At a robot's elbow a reducer's output is screwed to an aluminium cheek, through that cheek. Something must take the screw heads on the outside and close the grease room behind. Depths run inward from the cheek's outer face.

- Cheek: A356, 180 MPa proof stress, 14 mm thick, with a 64 mm bore, which has a 20° lead-in 2 mm long at its outer mouth, and a flat boss 120 mm across.
- Reducer: bears on the cheek's inner face at 14 mm; a 64 mm recess, chamfered 0.5 mm at its mouth, runs on to 20 mm; twelve M10 threads on an 85 mm circle.
- Screws: class 12.9, each pulling about 50 kN.
- Joint torque: 1,020 N m peak, passed between cheek and reducer by friction.
- Grease must not reach the joint between cheek and reducer. It is filled in at the middle, through an M10 plug.
- Outside, 50 mm is free under a cover.
- 1,000 a year.

Under its own head each screw would press the casting with 50 kN on 106 mm², or 470 MPa. A steel plate shares the load: 104 mm across and 8 mm thick, it bears on about 4,000 mm² and brings the pressure to 150 MPa. The screws then hold 12 × 50 kN × 0.12 × 42.5 mm = 3,060 N m by friction, three times the peak.

It is turned from C45 in one piece with a hollow pilot of 63.97 mm. This reaches through the cheek and 5.4 mm into the reducer's 6 mm recess. The O-ring's groove starts 1.2 mm past the joint, so grease stops before it. The ring is stretched over the pilot's end into its groove. For that the end has a 20° lead-in 1 mm long, and the plate is tumbled to round the edges that the ring passes. In its groove the ring stands 0.4 mm proud, and the cheek's own lead-in squeezes it as the plate goes in.

The pilot ends 0.6 mm short of the recess's floor. At general tolerances (ISO 2768-m) the pilot's length and the cheek may each be out by 0.2 mm and the recess by 0.1 mm, so at least 0.1 mm stays free. With a gap of only 0.2 mm the pilot could strike the floor by 0.3 mm and take the screws' pull off the cheek.

The middle is 11 mm thick, enough for the plug's thread. With the screw heads it stands 18 mm high, well inside the 50 mm.

The model, in CadQuery:

```python
"""J3 clamp plate. The cheek's outer face is z = 0 and z runs outward, so depths in the cheek and reducer are negative."""

import math
import cadquery as cq

CLEAR = {3: 3.4, 4: 4.5, 5: 5.5, 6: 6.6, 8: 9, 10: 11, 12: 13.5, 16: 18}
RING_SLOPE = math.tan(math.radians(20))  # of an O-ring's lead-in, ISO 3601-2

# J3 reducer
output, recess = 106, 64
out_circle, out_count, out_screw = 85, 12, 10

# J3 support
wall, plate = 14, 8
PLATE_PILOT, PLATE_LAND = 5.4, 1.2  # of the clamp plate in the reducer's carrier: in all, and as far as the O-ring's groove
PILOT_LEAD_IN = 1

# The O-ring's gland on the pilot
cord = 2
gland_inner = recess - 1.6 * cord
gland_width = 1.4 * cord
gland_top = -wall - PLATE_LAND

pilot, end = recess - 0.03, -wall - PLATE_PILOT
profile = [
    (0, plate),
    (output / 2 - 1.5, plate),
    (output / 2 - 1, plate - 0.5),
    (output / 2 - 1, 0),
    (pilot / 2, 0),
    (pilot / 2, end + PILOT_LEAD_IN),
    (pilot / 2 - PILOT_LEAD_IN * RING_SLOPE, end),
    (pilot / 2 - 7, end),
    (pilot / 2 - 7, -3),
    (0, -3),
]

body = cq.Workplane("XZ").polyline(profile).close().revolve(360, (0, 0, 0), (0, 1, 0))

groove = (
    cq.Workplane("XY", origin=(0, 0, gland_top - gland_width))
    .circle(recess / 2)
    .circle(gland_inner / 2)
    .extrude(gland_width)
)

# Its screws, and the grease inlet
result = (
    body.cut(groove)
    .faces(">Z")
    .workplane(origin=(0, 0, plate))
    .polarArray(out_circle / 2, 15, 360, out_count)
    .hole(CLEAR[out_screw], plate)
    .faces(">Z")
    .workplane(origin=(0, 0, plate))
    .hole(10, plate + 3)
)
```
